Dust escapes between the sweeper's roller housing and the fixed wall behind it. Close that gap while the roller works.

Datum: the top edge of the housing's rear wall, on its outer face. This wall is 494 mm wide between side plates and leans 19° toward the fixed wall, which is vertical and 8 mm away at the edge. As the roller wears, the housing is lowered and the gap closes to about 5 mm. Over bumps the roller rides up by as much as 40 mm and takes the housing with it, which opens the gap to about 24 mm for that moment. For transport it lifts away from the wall altogether.

Three M5 threads lie 30 mm below the edge, at the middle and 200 mm to each side. A 20 mm high steel strip clamps your part there. Grit strikes it all the time. One per machine, 100 a year.

The seal has to bend, return after each lift and survive grit, so it is natural rubber. It is a flat strip, which a simple steel-rule die cuts from 4 mm sheet.

It is 492 mm wide, 1 mm clear of each side plate. From the screw line it runs 49 mm up, so 19 mm stands free above the housing's edge. With the wall's lean, the lip's outer corner would reach 19 × sin 19° + 4 × cos 19° = 10 mm out, across a gap of 8 mm. It therefore bends by 2 mm and stays in contact on even ground, and it bends further as the housing is lowered. Over a bump it leaves the wall once the roller has risen about 6 mm, and dust can escape until the housing drops back. To follow the whole 40 mm the lip would have to stand some 130 mm free, too limp to seal, so it stays at 19 mm and the fixed wall must change. In a full rise the lip's corner moves some 70 mm up and 20 mm away from that wall. The wall needs a sheet steel ramp that starts at the lip's working height and comes 20 mm out toward the housing over the next 70 mm up; the lip then stays bent by 2 to 4 mm all the way.

Below the screws 12 mm remain, so the 20 mm clamp strip bears on rubber over its full height. The three holes are 5.5 mm.

The model, in CadQuery:

```python
"""Wiper. The origin is the middle screw, 30 mm below the housing's edge; y runs up the housing's wall, and z = 0 lies on its outer face."""

import cadquery as cq

CHEEK_IN = 247
SKIRT_T = 4
CROSS_SCREWS = (-200, 0, 200)
WIPER_DOWN = 30
WIPER_OVER = 19
half = CHEEK_IN - 1
below = 12
above = WIPER_DOWN + WIPER_OVER

result = (
    cq.Workplane("XY")
    .center(0, (above - below) / 2)
    .rect(2 * half, above + below)
    .extrude(SKIRT_T)
    .edges("|Z")
    .fillet(3)
    .cut(
        cq.Workplane("XY")
        .pushPoints([(x, 0) for x in CROSS_SCREWS])
        .circle(5.5 / 2)
        .extrude(SKIRT_T)
    )
)
```
